On the 1.5 mm shaft of a small motor, which turns at up to 18,700 rpm and gives 7.1 mN m at the current limit, this gear drives a 50-tooth aluminium wheel of module 0.3 and 20° pressure angle at a ratio of 5:1, with 9.15 mm between axes. The wheel's profile is shifted by 0.1 module, and its teeth are cut 0.08 mm thin to give the mesh its play. Above the motor's front face, the shaft's boss ends at 1.0 mm, the wheel runs from 2.8 to 4.0 mm, the shaft ends at 4.3 mm and a fixed bridge begins at 4.9 mm; round the shaft there is a bore of 4.4 mm, open toward the wheel. It runs greased, and 50,000 a year are needed.

A ratio of 5:1 to 50 teeth makes this a 10-tooth pinion. So few teeth would be undercut, so the profile is shifted by 0.42 module. That also leaves 0.5 mm of metal between the tooth roots and the bore. The tips come to 3.85 mm, which clears the surrounding bore.

The tooth load is only 7.1 / 1.5 = 4.7 N. Free-cutting brass C360 carries it, and it turns and hobs quickly.

The pinion is 2.5 mm long, about twice the wheel's width, to give the press fit enough grip. The bore is 1.48 mm, a nominal 0.02 mm under the shaft, so it needs no key or glue. The end of the bore that meets the shaft has a 0.15 mm lead-in.

CAD program (CadQuery, mm):

```python
"""Motor pinion. The end that meets the shaft lies on z = 0, which is 1.9 mm above the motor's front face."""

import math
import cadquery as cq

FINE_LEAD_IN = 0.15  # chamfer at the mouth of the bore


class Teeth:
    def __init__(self, module, count, shift=0.0, backlash=0.0, pressure_angle=20, topping=0.0):
        self.module = module
        self.count = count
        self.shift = shift
        self.backlash = backlash
        self.pressure_angle = pressure_angle
        self.topping = topping  # turned off the tip diameter

    @property
    def tip_d(self):
        return self.module * (self.count + 2 + 2 * self.shift) - self.topping

    @property
    def root_d(self):
        return self.module * (self.count - 2.5 + 2 * self.shift)


MOTOR_PINION = Teeth(0.3, 10, 0.42)
MOTOR_PINION_L = 2.5
MOTOR_PINION_PRESS = 0.02
MOTOR_SHAFT_D = 1.5
MOTOR_PINION_BORE = MOTOR_SHAFT_D - MOTOR_PINION_PRESS


def polar(radius, angle):
    return radius * math.cos(angle), radius * math.sin(angle)


def half_tooth(teeth, radius):
    """Half the angle that an involute tooth takes up at that radius."""
    pitch_d, pressure = teeth.module * teeth.count, math.radians(teeth.pressure_angle)
    thickness = teeth.module * (math.pi / 2 + 2 * teeth.shift * math.tan(pressure)) - teeth.backlash
    there = math.acos(min(1, pitch_d / 2 * math.cos(pressure) / radius))
    return thickness / pitch_d + (math.tan(pressure) - pressure) - (math.tan(there) - there)


def toothed(teeth):
    """A ring of involute teeth, one of them on +X."""
    tip, root, pitch = teeth.tip_d / 2, teeth.root_d / 2, 2 * math.pi / teeth.count
    foot = max(root, teeth.module * teeth.count / 2 * math.cos(math.radians(teeth.pressure_angle)))
    middle = (foot + tip) / 2
    outline = cq.Workplane("XY").moveTo(*polar(root, -half_tooth(teeth, root)))
    for k in range(teeth.count):
        a = k * pitch
        if foot > root:
            outline = outline.lineTo(*polar(foot, a - half_tooth(teeth, foot)))
        outline = (
            outline
            .threePointArc(polar(middle, a - half_tooth(teeth, middle)), polar(tip, a - half_tooth(teeth, tip)))
            .threePointArc(polar(tip, a), polar(tip, a + half_tooth(teeth, tip)))
            .threePointArc(polar(middle, a + half_tooth(teeth, middle)), polar(foot, a + half_tooth(teeth, foot)))
        )
        if foot > root:
            outline = outline.lineTo(*polar(root, a + half_tooth(teeth, root)))
        outline = outline.threePointArc(polar(root, a + pitch / 2), polar(root, a + pitch - half_tooth(teeth, root)))
    return outline.close()


result = (
    toothed(MOTOR_PINION)
    .extrude(MOTOR_PINION_L)
    .faces(">Z")
    .workplane(origin=(0, 0, 0))
    .hole(MOTOR_PINION_BORE)
    .edges(cq.selectors.NearestToPointSelector((0, 0, 0)))
    .chamfer(FINE_LEAD_IN)
)
```
